The quick-change mount on top of a filming drone. A plate with the camera gimbal, or with a safety tether, slides in from the front and must not come out by itself.

- Datum: centre of the seated plate, on the seat's surface; y to the rear.
- Plate: 6 mm thick, flanks at 60°, 96 x 75 mm at its widest. It has a 6 mm wide lock notch on the right at y = -16, with its floor at x = 44.
- Seat: a 1.2 mm cover over a metal plate with M3 threads at (±36, -38) and (±52, 30). Both have an 8 mm hole at (0, -40), for a catch.
- Behind, at y = 46, stands a wall with the gimbal's socket, 16 x 6 mm, 14.5 mm above the seat.
- Load: 260 N upward from the tether, or 20 N from the camera.
- 20 a year.

Pull is straight up while the plate leaves forward, so a dovetail closed at the back suits: its flanks take the load and the screws only hold the shoe down, at 65 N each on average.

It is milled from 6061-T6. The pocket is 98 mm wide at its floor, which leaves rails about 7 mm thick at their foot. The floor is 3 mm, with an 84 x 60 mm window to save weight.

Two things hold the plate. An M4 set screw through the right rail enters the notch. A bought sprung catch, pressed into a 6.98 mm bore at y = -40, stands up in front of the plate if that screw is loose. The mouth flares by 5 mm a side and the floor has a 30° ramp, so the plate finds its way in.

A bar across the back rises to 21.5 mm, with a 24 x 7 mm slot in line with the gimbal's socket. The front screws are countersunk, because the plate slides over them; the rear ones sit on the rails.

CAD program (build123d, mm):

```python
"""Shoe."""

from functools import cache
from math import radians, tan
from build123d import *

ARM_Z = 409
M3_CLEAR = 3.4
SINK_D = 6.8
SINK_H = (SINK_D - M3_CLEAR) / 2
PLATE_T = 2
CLAMP_H = 16
DECK_Z = CLAMP_H + PLATE_T
TOP_Z = ARM_Z + DECK_Z
PILLARS = (45, 32, 40)
DECK1_Z, DECK_T = TOP_Z + PILLARS[0], 1.5
DECK2_Z = DECK1_Z + DECK_T + PILLARS[1]
ROOF_Z, ROOF_T = DECK2_Z + DECK_T + PILLARS[2], 4
COVER_T = 1.2
STEP_Z = ROOF_Z + ROOF_T + COVER_T
OUTLET_Z = STEP_Z + 14.5
SHOE_W, SHOE_FRONT, SHOE_BACK, SHOE_FLOOR, SHOE_RAIL, SHOE_BAR = 112, -49, 44, 3, 13, 21.5
DOVE_W = 98
DOVE_L = 77
DOVE_H = 6
DOVE_R = 10
DOVE_ANGLE = 60
DOVE_LEAN = DOVE_H / tan(radians(DOVE_ANGLE))
SHOE_FLOOR_HOLES, SHOE_RAIL_HOLES = ((-36, -38), (36, -38)), ((-52, 30), (52, 30))
SHOE_WINDOW, SHOE_SLOT, SHOE_POCKET, POCKET_X, POCKET_Z, POCKET_DEEP = (84, 60, 8), (24, 7), (30, 12, 3.5), 30, 10, 4
LOCK_Y = -16
RAMP_L = 4
RAMP_ANGLE = 30
RAMP_R = 6
RAMP_HALF = 43
FLARE = 5
CATCH_Y = -40
CATCH_SEAT = 6.98
UP = (Align.CENTER, Align.CENTER, Align.MIN)
DOWN = (Align.CENTER, Align.CENTER, Align.MAX)


def radial(angle, z=0, r=0):
    """A place at radius r whose z axis points outward."""
    return Rot(0, 0, angle) * Pos(r, 0, z) * Rot(0, 90, 0)


RAMP_Y, RAMP_H = SHOE_FRONT + RAMP_L - RAMP_R, RAMP_R * tan(radians(RAMP_ANGLE))


@cache
def make_shoe():
    """Dovetail shoe for the gimbal's slide plate, open toward the front."""
    with BuildPart() as shoe:
        with BuildSketch(Plane.XZ.offset(-SHOE_BACK)):
            half, shoulder = SHOE_W / 2, SHOE_BAR - SHOE_RAIL
            Polygon((-half, 0), (half, 0), (half, SHOE_RAIL), (half - shoulder, SHOE_BAR), (shoulder - half, SHOE_BAR), (-half, SHOE_RAIL), align=None)
        extrude(amount=SHOE_BACK - SHOE_FRONT)
        fillet(shoe.edges().filter_by(Axis.Z).group_by(Axis.Y)[0], 2)
        with Locations((0, DOVE_L / 2 - DOVE_LEAN, SHOE_RAIL)):
            Box(2 * SHOE_W, SHOE_W, SHOE_BAR, align=(Align.CENTER, Align.MAX, Align.MIN), mode=Mode.SUBTRACT)
        for z, lean in ((SHOE_FLOOR, 0), (SHOE_FLOOR + DOVE_H, DOVE_LEAN), (SHOE_RAIL, DOVE_LEAN)):
            with BuildSketch(Plane.XY.offset(z)):
                with Locations((0, -DOVE_L / 2)):
                    RectangleRounded(DOVE_W - 2 * lean, 2 * DOVE_L - 2 * lean, DOVE_R - lean)
        loft(ruled=True, mode=Mode.SUBTRACT)
        with BuildSketch():
            RectangleRounded(*SHOE_WINDOW)
        extrude(amount=SHOE_FLOOR, mode=Mode.SUBTRACT)
        with BuildSketch(Plane.XZ.offset(-SHOE_BACK)):
            with Locations((0, OUTLET_Z - STEP_Z)):
                SlotOverall(*SHOE_SLOT)
        extrude(amount=12, mode=Mode.SUBTRACT)
        with BuildSketch(Plane.XZ.offset(-SHOE_BACK)):
            with Locations((POCKET_X, POCKET_Z), (-POCKET_X, POCKET_Z)):
                RectangleRounded(*SHOE_POCKET)
        extrude(amount=POCKET_DEEP, mode=Mode.SUBTRACT)
        with BuildSketch(Plane.XY.offset(SHOE_FLOOR)):  # flared mouth
            lip = DOVE_W / 2 - DOVE_LEAN
            Polygon((-lip - FLARE, SHOE_FRONT), (lip + FLARE, SHOE_FRONT), (lip, SHOE_FRONT + FLARE), (-lip, SHOE_FRONT + FLARE), align=None)
        extrude(amount=SHOE_RAIL, mode=Mode.SUBTRACT)
        with BuildSketch(Plane.YZ):  # ramp, which runs out round at each end
            Polygon((RAMP_Y, SHOE_FLOOR - RAMP_H), (RAMP_Y + RAMP_R, SHOE_FLOOR), (RAMP_Y, SHOE_FLOOR), align=None)
        extrude(amount=RAMP_HALF, both=True, mode=Mode.SUBTRACT)
        with Locations((RAMP_HALF, RAMP_Y, SHOE_FLOOR), (-RAMP_HALF, RAMP_Y, SHOE_FLOOR)):
            Cone(0, RAMP_R, RAMP_H, align=DOWN, mode=Mode.SUBTRACT)
        with Locations((0, CATCH_Y)):
            Cylinder(CATCH_SEAT / 2, SHOE_FLOOR, align=UP, mode=Mode.SUBTRACT)
        with Locations(*[(x, y, SHOE_FLOOR) for x, y in SHOE_FLOOR_HOLES]):
            Cone(M3_CLEAR / 2, SINK_D / 2, SINK_H, align=DOWN, mode=Mode.SUBTRACT)
        with Locations(*SHOE_FLOOR_HOLES, *SHOE_RAIL_HOLES):
            Cylinder(M3_CLEAR / 2, SHOE_RAIL, align=UP, mode=Mode.SUBTRACT)
        with Locations(Pos(0, LOCK_Y) * radial(0, SHOE_FLOOR + DOVE_H / 2, DOVE_W / 2 - 5)):
            Cylinder(2, 15, align=UP, mode=Mode.SUBTRACT)
    return shoe.part


result = make_shoe()
```
